The neck of a robot camera pans on the body and carries the tilting head.

Datum: the pan motor's face, on the pan axis; x left, y back, z up, in mm.
- Bearings: bores of 10.1 (z 1.6 to 7.5) and 15.3 (z 21.7 to 27.4, in a roof that must keep the neck in). It stands on a washer at z = 8.5.
- Pan stop blocks, one on each side: 7.2 to 11.2 out along the line 91.5 degrees from the front, z 7.5 to 11.8, each with its near face 4 beyond that line.
- Tilt axis: along x at z = 70.5. The head brings a 9.1 bore (x 4.2 to 7.3) and a 6 mm pin (x -7.2 to -3.4).
- Motor shafts: 5 across, 10 long, 3 over the flats on the last 6. One rises from the datum; one points to -x from x = 8.8.
- Eight wires, a 2.3 bundle, go in with plugs on. A cover, fitted to this part, closes the back with two 2 mm screws.
- The head's slot is 16 wide.
- Loads: 100 N down; 1 N m about either axis.
- 50,000 a year.

Bearings, shaft sockets and stop belong in one piece, so that their positions don't depend on a joint. I mould it in ABS, as the front half of a 15 mm tube with a 1.8 mm wall, open behind for the wires. Three slides form the sockets.

Below, a 9.8 mm journal runs in the lower bore. A 19 mm flange under the roof keeps the neck in, and a lug 8 mm wide, reaching out 11.4 mm, meets the stop blocks. Between lug and flange the wall thickens round an 8.6 mm throat, since the cover doesn't reach down there.

Above, a 10.8 mm hub carries an 8.8 mm trunnion on one side and a 6.3 mm bore for the pin on the other. Small crush ribs in the shaft sockets take up play on the flats.

A bulkhead with a 2.3 mm hole grips the wires, so that panning twists them below it. Four teeth key the cover against twist. Even without the cover's help, 1 N m bends the half tube at 1000/38 = 26 MPa, below the 40 MPa or so at which ABS yields.

The part in CadQuery (millimetres):

```python
"""Neck post. It carries the pan journal and the tilt hub with its trunnion in one piece; the harness is laid in from behind.
Here z counts from the floor under the robot; the brief's datum, the pan motor's face, is at z = PAN_FACE."""

import math
import cadquery as cq

WALL = 1.8
THIN_WALL = 1.6
DRAFT = 1
BOSS_DRAFT = 0.6
PLAY = 0.2  # a side, between mouldings that move or drop in
RUN = 0.3  # on the diameter of a plain bearing
GLUE = 0.1
PILOT = 1.6
BOSS = 4.4
RIB = 1.1
HEIGHT = 190
HELMET_R = 41.5
HEAD_Z = HEIGHT - HELMET_R
HUB_D, HUB_LEFT, HUB_RIGHT = 10.8, -7, 4
TRUNNION_D = 8.8
TRUNNION_END = 7
PIVOT_D = 6
PIVOT_TIP = -3.4
TILT_FACE = 8.8
SHAFT_D, SHAFT_FLATS, SHAFT_LENGTH, SHAFT_FLAT_LENGTH = 5, 3, 10, 6
NECK_D, NECK_TOP = 15, 122
PAN_FACE = 78
PLATE_Z = 83
PLATE_THICK = 2.5
JOURNAL_D = 9.8
JOURNAL_END = 80
WASHER = (10.2, 15, 1)
NECK_SHOULDER = PLATE_Z + PLATE_THICK + WASHER[2]
NECK_FLANGE = (19, 97.9, 99.3)  # diameter, z0, z1; it has end play under the torso's roof
NECK_FLOOR, NECK_THROAT = 90, 8.6  # from its floor to the flange the neck is a thick half tube, open behind, that turns round the harness
STOP_LUG, STOP_R, STOP_TOP = 8, 11.4, 89.8  # the lug's width and reach
CRUSH_RIB, CRUSH_PITCH, CRUSH, LEAD_IN = 0.8, 2.2, 0.1, 0.4  # in the shafts' sockets
BLADE_HALF = 5
NECK_TEETH, TOOTH_LONG, TOOTH_DEEP = (102.4, 112.6), 3.6, 2
NECK_SCREWS = [(-1.5, 139.5), (-1.5, 131.5)]
BLADE_POCKET = 4
RELIEF_Z, RELIEF_D = 116, 2.3  # a bulkhead grips the harness, which is taped there and takes the pan as twist below it
PAN_PLANE = cq.Plane(origin=(0, 0, PAN_FACE), xDir=(-1, 0, 0), normal=(0, 0, 1))


def tan(degrees):
    return math.tan(math.radians(degrees))


def rod(z, length, d):
    """An upright cylinder on the neck's axis."""
    return cq.Workplane("XY", origin=(0, 0, z)).circle(d / 2).extrude(length)


def post(at, tip, root, d, draft=BOSS_DRAFT):
    """A boss along y at (x, z), d across at its tip and wider toward its root."""
    length = abs(root - tip)
    return cq.Workplane(obj=cq.Solid.makeCone(
        d / 2, d / 2 + length * tan(draft), length,
        cq.Vector(at[0], tip, at[1]), cq.Vector(0, root - tip, 0),
    ))


def rib(x0, x1, z0, z1, tip, root, draft=BOSS_DRAFT):
    """A rib or window along y, of that size at its tip and larger toward its root."""
    width, height, more = abs(x1 - x0), abs(z1 - z0), abs(root - tip) * tan(draft)
    return (
        cq.Workplane("XZ", origin=((x0 + x1) / 2, tip, (z0 + z1) / 2))
        .rect(width, height)
        .workplane(offset=tip - root)
        .rect(width + 2 * more, height + 2 * more)
        .loft(ruled=True)
    )


def turned(profile):
    """A profile of (radius, height), turned about z."""
    return cq.Workplane("XZ").polyline(profile).close().revolve(360, (0, 0, 0), (0, 1, 0))


def shaft_socket(plane, mouth):
    """Takes a motor's shaft, 5 with flats of 3. It clears the round part; two crush ribs on each flat take up the moulding's scatter."""
    flats, clear = SHAFT_LENGTH - SHAFT_FLAT_LENGTH + PLAY, SHAFT_D / 2 + PLAY
    socket = (
        cq.Workplane("XY")
        .circle((SHAFT_D + GLUE) / 2)
        .extrude(SHAFT_LENGTH + PLAY)
        .intersect(cq.Workplane("XY").box(2 * SHAFT_D, SHAFT_FLATS + GLUE, 4 * SHAFT_LENGTH))
        .union(turned([(0, 0), (clear + LEAD_IN, 0), (clear + LEAD_IN, mouth), (clear, mouth + LEAD_IN), (clear, flats), (SHAFT_FLATS / 2, flats + 2 * LEAD_IN), (0, flats + 2 * LEAD_IN)]))
    )
    crush_rib = turned([(0, 0), (0.1, 0), (CRUSH_RIB / 2, 0.8), (CRUSH_RIB / 2, 8), (0, 8)])
    for x in (-CRUSH_PITCH / 2, CRUSH_PITCH / 2):
        for k in (-1, 1):
            socket = socket.cut(crush_rib.translate((x, k * (SHAFT_FLATS / 2 - CRUSH + CRUSH_RIB / 2), flats + 2 * LEAD_IN)))
    return cq.Workplane(obj=socket.val().moved(cq.Location(plane)))


r, bore, journal, trunnion = NECK_D / 2, NECK_D / 2 - WALL, JOURNAL_D / 2, TRUNNION_D / 2
flange, low, high = NECK_FLANGE
middle = NECK_SCREWS[0][0]

# The tube and the flat blade above it, open toward the split
neck = (
    turned([(0, NECK_FLOOR - 1), (r, NECK_FLOOR - 1), (r, low), (flange / 2, low + 0.1), (flange / 2, high - 0.1), (r, high), (r, NECK_TOP), (0, NECK_TOP + 0.3)])
    .cut(cq.Workplane("XY").box(40, 20, HEIGHT, centered=(True, False, False)))
    .union(rib(HUB_LEFT + 0.3, HUB_RIGHT - 0.3, NECK_TOP - WALL, HEAD_Z, -BLADE_HALF, 0, DRAFT))
    .cut(turned([(0, NECK_SHOULDER), (NECK_THROAT / 2, NECK_SHOULDER), (NECK_THROAT / 2, high), (bore, high + 4), (bore, NECK_TOP - WALL), (0, NECK_TOP - WALL + 0.2)]))
    .cut(rib(middle - BLADE_POCKET / 2, middle + BLADE_POCKET / 2, NECK_TOP - 4, NECK_SCREWS[0][1] + 1, THIN_WALL - BLADE_HALF, 1, DRAFT))
)
for at in NECK_SCREWS:
    neck = neck.union(post(at, 0, 1 - BLADE_HALF, BOSS))
bulkhead = rib(-r, r, RELIEF_Z - RIB / 2, RELIEF_Z + RIB / 2, 0, -r).intersect(rod(RELIEF_Z - 5, 10, NECK_D - WALL))
neck = neck.union(bulkhead).cut(rod(RELIEF_Z - 1, 2, RELIEF_D))

# The pan journal, the tilt hub with its trunnion, and the stop lug
hub = (
    turned([(0, HUB_LEFT - 0.1), (HUB_D / 2, HUB_LEFT + 0.1), (HUB_D / 2, HUB_RIGHT - 0.05), (trunnion, HUB_RIGHT), (trunnion, TRUNNION_END - 0.4), (trunnion - 0.4, TRUNNION_END), (0, TRUNNION_END + 0.1)])
    .rotate((0, 0, 0), (0, 1, 0), 90)
    .translate((0, 0, HEAD_Z))
)
lug = rib(-STOP_LUG / 2, STOP_LUG / 2, NECK_SHOULDER + 0.3, STOP_TOP - 0.1, -STOP_R, -journal).intersect(rod(PAN_FACE, 20, 2 * STOP_R - 0.1))
neck = (
    neck.union(turned([(0, JOURNAL_END - 0.2), (journal - 0.4, JOURNAL_END), (journal, JOURNAL_END + 0.4), (journal, NECK_SHOULDER - 0.02), (r, NECK_SHOULDER + 0.1), (r, NECK_FLOOR - 0.1), (0, NECK_FLOOR + 0.1)]))
    .union(hub)
    .union(lug)
)

core = rod(RELIEF_Z, NECK_TOP - RELIEF_Z - 0.5, NECK_D - WALL)
tube = rod(NECK_FLOOR, 30, NECK_D)
for side in (-1, 1):
    # the blade's sides go on down to the bulkhead
    neck = neck.union(rib(middle + side * BLADE_POCKET / 2, middle + side * (BLADE_POCKET / 2 + 3.2), RELIEF_Z, NECK_TOP - 1, 0, -r).intersect(core))
for z in NECK_TEETH:
    for side in (-1, 1):
        neck = neck.union(rib(side * (NECK_D / 2 - WALL + GLUE), side * NECK_D, z - TOOTH_LONG / 2, z + TOOTH_LONG / 2, TOOTH_DEEP, 0, DRAFT).intersect(tube))

# The screws' pilot holes, and the sockets for the pan shaft, the tilt shaft and the tilt pivot
tilt = cq.Plane(origin=(TILT_FACE, 0, HEAD_Z), xDir=(0, 0, 1), normal=(-1, 0, 0))
result = (
    neck.cut(cq.Workplane("XZ", origin=(0, 10, 0)).pushPoints(NECK_SCREWS).circle(PILOT / 2).extrude(20))
    .cut(shaft_socket(PAN_PLANE, JOURNAL_END - PAN_FACE))
    .cut(shaft_socket(tilt, TILT_FACE - TRUNNION_END))
    .cut(cq.Workplane("YZ", origin=(PIVOT_TIP + 0.4, 0, HEAD_Z)).circle((PIVOT_D + RUN) / 2).extrude(-40))
)
```
